In a robot's waist this piece joins a 70 mm strain wave gear to the cast base, shuts in its grease and carries its input shaft, 600 a year. From the gear's face, measured away from the gear, the gear offers a 57 mm recess 2 mm deep, its floor open inside 50 mm with the wave generator from 2.5 mm down, and eight M3 on 64 mm; the base's deck begins at 6 mm, is 8 thick, and has a 50 mm bore, eight 7 mm holes on 64 mm for the heads of the gear's screws, eight M3 threads on 78 mm and a 3 mm dowel at radius 39. The 25 mm shaft runs at up to 2,400 rpm in two 25 × 37 × 7 bearings from 3.6 to 17.6 mm, behind a 28 × 37 × 4 seal and a 1.5 mm snap ring, with a belt pulley's teeth from 19.1 mm; 54 N m of torque and up to 150 N m of tilt pass through, and grease is renewed from the rim.

Gear, shaft and base must share one axis, so the fits belong on one turned piece. C45 steel holds them and the screw loads.

The 6 mm flange, 85 mm across, fills the space between gear and deck. Eight M3 screws at 2.5 kN on the gear's 64 mm circle grip with 8 × 2,500 × 0.15 × 0.032 = 96 N m, against 54. The same 20 kN keeps the face shut to roughly 280 N m of tilt.

A boss of 49.98 mm centres the cap in the base and ends 0.5 mm short of the pulley's teeth. Its 37 mm bore holds seal, ring and bearings against a 1 mm lip.

The pilot stays 0.25 mm off the recess floor, so that the flange alone seats, and a rebate leaves 0.8 mm for a 1 mm O-ring. The dowel has a radial slot, since the boss already centres.

Two drilled ways run in from the rim, M3 for a nipple and M4 opposite for a drain plug. With the plug out, greasing builds up no pressure. The base's wall, though, stands 23.5 mm from the rim and has a hole at the nipple only, which shuts the plug in. The base's designer is therefore asked for a second hole through that wall, in line with the drain and centred 3 mm from the deck, tapped M6 and shut by a set screw. The 4 mm plug comes out through the thread's 4.9 mm core; M5 would leave it barely 0.1 mm.

The part in CadQuery (millimetres):

```python
"""Waist gear cap."""

import math
import cadquery as cq

LEAD_IN = 0.5
FIT = 0.02
MILLED_FIT = 0.08
CLEARANCE = {2.5: 2.9, 3: 3.4, 4: 4.5, 5: 5.5, 6: 6.6, 8: 9}
PITCH = {2: 0.4, 2.5: 0.45, 3: 0.5, 4: 0.7, 5: 0.8, 6: 1, 8: 1.25}
CLOCK_PIN_D = 3
GEAR_OUTER, GEAR_PITCH, RING_PCD, GEAR_SCREWS = 70, 50, 64, 8
GEAR_PILOT = 2
CAP_FLANGE = 6
O_RING = 1
PILOT_RELIEF = 0.25  # between a cap's pilot and the floor of the circular spline's recess, so that the flange alone seats
NIPPLE_Z, NIPPLE_THREAD, GREASE_MOUTH = CAP_FLANGE / 2, 6, (3, 4.7)  # the mouth: diameter and depth
GREASE_PORTS = {"Grease nipple": (0, 3), "Drain plug": (180, 4)}  # degrees from the nipple, thread; the plug is taken out for greasing
BEARING_OUTER, BEARING_WIDTH = 37, 7  # 6805, shielded
SEAL_WIDTH = 4  # one lip, without a spring
BOSS = 50
NIPPLE = 281  # its bearing on the cap's rim, between the screws and clear of the belt
SNAP_RINGS = {12: (12.4, 1, 1.3), 16: (16.5, 1.2, 1.7), 37: (38, 1.5, 2.3)}  # series SB, by bore: groove, thickness, width


def polar(radius, angle):
    return radius * math.cos(math.radians(angle)), radius * math.sin(math.radians(angle))


def circle_of(pcd, count, start=0):
    return [polar(pcd / 2, start + 360 * k / count) for k in range(count)]


def radial(radius, bearing, z):
    """A place on a rim; z points outward."""
    return cq.Plane(origin=(*polar(radius, bearing), z), xDir=(0, 0, -1), normal=(*polar(1, bearing), 0))


def pilot_section():
    """The pilot that enters the circular spline, with its relief and the O-ring's rebate."""
    nose, rebate, pilot = GEAR_PITCH / 2 - 0.5, GEAR_PITCH / 2 + 2, (GEAR_PITCH + 7 - FIT) / 2
    relief, gland = PILOT_RELIEF - GEAR_PILOT, 0.8 * O_RING - GEAR_PILOT
    return [(nose, -GEAR_PILOT), (nose, relief), (rebate, relief), (rebate, gland), (pilot, gland), (pilot, 0)]


# The shaft seal lies in the mouth of the cap, and the circlip between it and the bearings.
groove, ring_thickness, _ = SNAP_RINGS[BEARING_OUTER]
groove_start = SEAL_WIDTH - GEAR_PILOT
bearing_start = groove_start + ring_thickness + 0.1
pulley_start = bearing_start + 2 * BEARING_WIDTH

cap_rim = (GEAR_OUTER + 15) / 2
grease_outlet = GEAR_PITCH / 2 - 3


def cap_section():
    """Outside and bore (r, z) of a gear cap; z = 0 is its seat."""
    rim, boss, bore, end = cap_rim, (BOSS - FIT) / 2, BEARING_OUTER / 2, pulley_start
    outside = [*pilot_section(), (rim, 0), (rim, CAP_FLANGE), (boss, CAP_FLANGE), (boss, end + 1 - LEAD_IN), (boss - LEAD_IN, end + 1)]
    return outside, [(bore + 0.3, -GEAR_PILOT), (bore, 0.3 - GEAR_PILOT), (bore, end), (bore - 1, end), (bore - 1, end + 1)]


outside, inside = cap_section()
ring_holes = circle_of(RING_PCD, GEAR_SCREWS)
cap_holes = circle_of(GEAR_OUTER + 8, GEAR_SCREWS, 180 / GEAR_SCREWS)
cap_pin = polar(GEAR_OUTER / 2 + 4, 180)

circlip = (
    cq.Workplane("XY", origin=(0, 0, groove_start))
    .circle(groove / 2)
    .extrude(bearing_start - groove_start)
)
screws = (
    cq.Workplane("XY")
    .pushPoints(ring_holes + cap_holes)
    .circle(CLEARANCE[3] / 2)
    .extrude(CAP_FLANGE)
)
# A dowel that only clocks has a slot that points at the feature that locates.
dowel = (
    cq.Workplane("XY")
    .pushPoints([cap_pin])
    .slot2D(1 + CLOCK_PIN_D + MILLED_FIT, CLOCK_PIN_D + MILLED_FIT)
    .extrude(CAP_FLANGE)
)

result = (
    cq.Workplane("XZ")
    .polyline(outside + inside[::-1])
    .close()
    .revolve(360, (0, 0, 0), (0, 1, 0))
    .cut(circlip)
    .cut(screws)
    .cut(dowel)
)

# Each way runs in from the rim, and opens on the wave generator's bearing.
for turn, d in GREASE_PORTS.values():
    at = radial(cap_rim, NIPPLE + turn, NIPPLE_Z)
    thread = cq.Workplane(at).workplane(offset=1).circle(d / 2).extrude(-NIPPLE_THREAD - 1)
    way = cq.Workplane(at).circle((d - PITCH[d]) / 2).extrude(grease_outlet - cap_rim)
    result = result.cut(thread).cut(way)

grease_mouths = (
    cq.Workplane("XY", origin=(0, 0, -GEAR_PILOT))
    .pushPoints([polar(grease_outlet, NIPPLE + turn) for turn, _ in GREASE_PORTS.values()])
    .circle(GREASE_MOUTH[0] / 2)
    .extrude(GEAR_PILOT + GREASE_MOUTH[1])
)
result = result.cut(grease_mouths)
```
